The grip and release lever of a vacuum lifter must lock in both positions, and this plate is what it locks into. Datum: the valve's axis, and the housing's floor.

The lever's underside is 19 mm above the floor. It carries an 8 mm spring pin at 103 mm radius, which reaches 7 mm below the lever and lifts 8 mm. The two positions lie 45 degrees either side of straight out through the wall. The wall's outer face is 48 mm from the axis; its slot is 137 mm wide and begins 11.5 mm above the floor. The lever can run 1 degree past each position.

Inside, two posts stand 52 mm to each side and 21 mm toward the wall, with tops 12 mm above the floor and room for M5 screws from below. Expect 100 N from a hand on the lever. Outdoors, 150 a year.

Between the posts' tops and the lever there are 7 mm, so a 6 mm plate fits and leaves 1 mm for the lever to swing over. It is flat, so I laser-cut it from S235 and zinc-plate it. The thickness also takes M5 threads directly, and the screws come up through the posts.

A 124 mm wide tongue passes through the slot to the posts. Outside, the plate widens to 174 mm, to reach round the locking holes 73 mm to each side. The rim has a 118 mm radius, which leaves about 8 mm of steel around the locking holes.

Those holes are 9 mm wide for the 8 mm pin, so the lever has little play, and 13 mm long along the radius to allow for the position of valve and posts. A hand pressing 100 N on the rim bends the tongue with about 10 N·m, only 13 MPa.

CAD program (build123d, mm):

```python
"""Quadrant.

The origin is on the valve's axis, at the plate's underside, 12 mm above the housing's floor; -y points out through the wall.
TRAY_FLAT (the wall's outer face), VALVE_Y, TONGUE_Y and QUADRANT_SCREW_Y are measured from the lifter's centre.
"""

from build123d import *

TRAY_FLAT = 319
SEAM_GAP = 0.3
VALVE_Y = -271
VALVE_SWING = 90
KNOB_R = 103
QUADRANT_T = 6
QUADRANT_R = 118
QUADRANT_W = 174
QUADRANT_CORNER = 12
NOTCH_L, NOTCH_W = 13, 9
TONGUE_W = 124
TONGUE_Y = -282
QUADRANT_SCREW_X = 52
QUADRANT_SCREW_Y = -292
QUADRANT_HOLES = [(side * QUADRANT_SCREW_X, QUADRANT_SCREW_Y) for side in (1, -1)]

wall = -TRAY_FLAT - VALVE_Y - SEAM_GAP
with BuildPart() as quadrant:
    with BuildSketch() as outline:
        with Locations((0, wall)):
            Rectangle(QUADRANT_W, QUADRANT_R, align=(Align.CENTER, Align.MAX))
        Circle(QUADRANT_R, mode=Mode.INTERSECT)
        fillet([v for v in outline.vertices() if v.Y < wall - 1], QUADRANT_CORNER)
        with Locations((0, TONGUE_Y - VALVE_Y)):
            Rectangle(TONGUE_W, QUADRANT_R / 2, align=(Align.CENTER, Align.MAX))
        with PolarLocations(KNOB_R, 2, 270 - VALVE_SWING / 2, 2 * VALVE_SWING):  # release and grip
            SlotOverall(NOTCH_L, NOTCH_W, mode=Mode.SUBTRACT)
        with Locations(*((x, y - VALVE_Y) for x, y in QUADRANT_HOLES)):
            Circle(5 / 2, mode=Mode.SUBTRACT)  # M5
    extrude(amount=QUADRANT_T)

result = quadrant.part
```
